This is the live and neutral contact of a C14 appliance inlet, 10 A at up to 240 V; two per unit, so 600,000 a year. Take the floor of the socket as zero, forward being toward the plug. The standard wants a pin 4 wide and 2 thick, reaching 12 forward, with a lead-in for the plug's spring contacts. Behind the floor the pin is embedded in a moulded plastic back 2.5 thick, which may thicken locally to 4.7. It must not shift in the plastic when plugs are pushed in or pulled out, with up to 50 N. A stranded lead of 1 mm² is hooked through and soldered on behind the plastic, where there is room to 10.

Brass C260 carries the current and stamps cleanly from 2 mm strip; nickel plating keeps the contact face sound through many matings.

The front 12 mm is the standard's 4 x 2 section, its last 1.5 tapered to 0.8 thick and narrowed at the corners to guide the plug's springs. One millimetre behind the socket floor the blade widens to 6. That shoulder bears on the plastic when a plug is pulled out. A 2 mm hole 2.8 behind the floor fills with plastic and holds against pushing in.

The extra width serves the current too: beside each hole (6 - 2) x 2 = 8 mm² is left, the same as in the pin. A second 2 mm hole, 6.5 behind the floor, takes the lead, and the tail ends at 9.5. That leaves 4.8 clear of the thickened plastic for soldering.

CAD program (OpenSCAD, mm):

```openscad
// Line blade. The socket floor lies at y = 14.5, and forward, toward the plug, is -y.

$fn = 96;

SOCKET_FLOOR = 14.5;
BLADE_W = 4;
BLADE_T = 2;
LINE_L = 12;
TAIL_END = 24;
TAIL_R = 1;
TIP_L = 1.5;
TIP_T = 0.8;
KEY_HOLE_Y = 17.3;
eps = 0.01;

length = LINE_L;

tip = SOCKET_FLOOR - length;
half = BLADE_W / 2;
side = concat(
    [[half - 0.6, tip], [half, tip + TIP_L], [half, SOCKET_FLOOR + 1], [half + 1, SOCKET_FLOOR + 1]],
    [for (a = [0 : 360 / $fn : 90])
        [half + 1 - TAIL_R + TAIL_R * cos(a), TAIL_END - TAIL_R + TAIL_R * sin(a)]]
);

module blade() {
    linear_extrude(BLADE_T, center = true)
        polygon(concat(side, [for (i = [len(side) - 1 : -1 : 0]) [-side[i][0], side[i][1]]]));
}

module bevel(s) {
    slope = (BLADE_T - TIP_T) / 2 / TIP_L;
    rotate([90, 0, 90])
        linear_extrude(BLADE_W + 2 * eps, center = true)
            polygon([
                [tip - eps, s * (TIP_T / 2 - eps * slope)],
                [tip - eps, s * (BLADE_T / 2 + eps)],
                [tip + TIP_L + eps / slope, s * (BLADE_T / 2 + eps)]
            ]);
}

difference() {
    blade();

    for (s = [-1, 1])
        bevel(s);

    // the moulding keys into the first, the lead goes through the second
    for (y = [KEY_HOLE_Y, TAIL_END - 3])
        translate([0, y, 0])
            cylinder(d = 2, h = BLADE_T + 2 * eps, center = true);
}
```
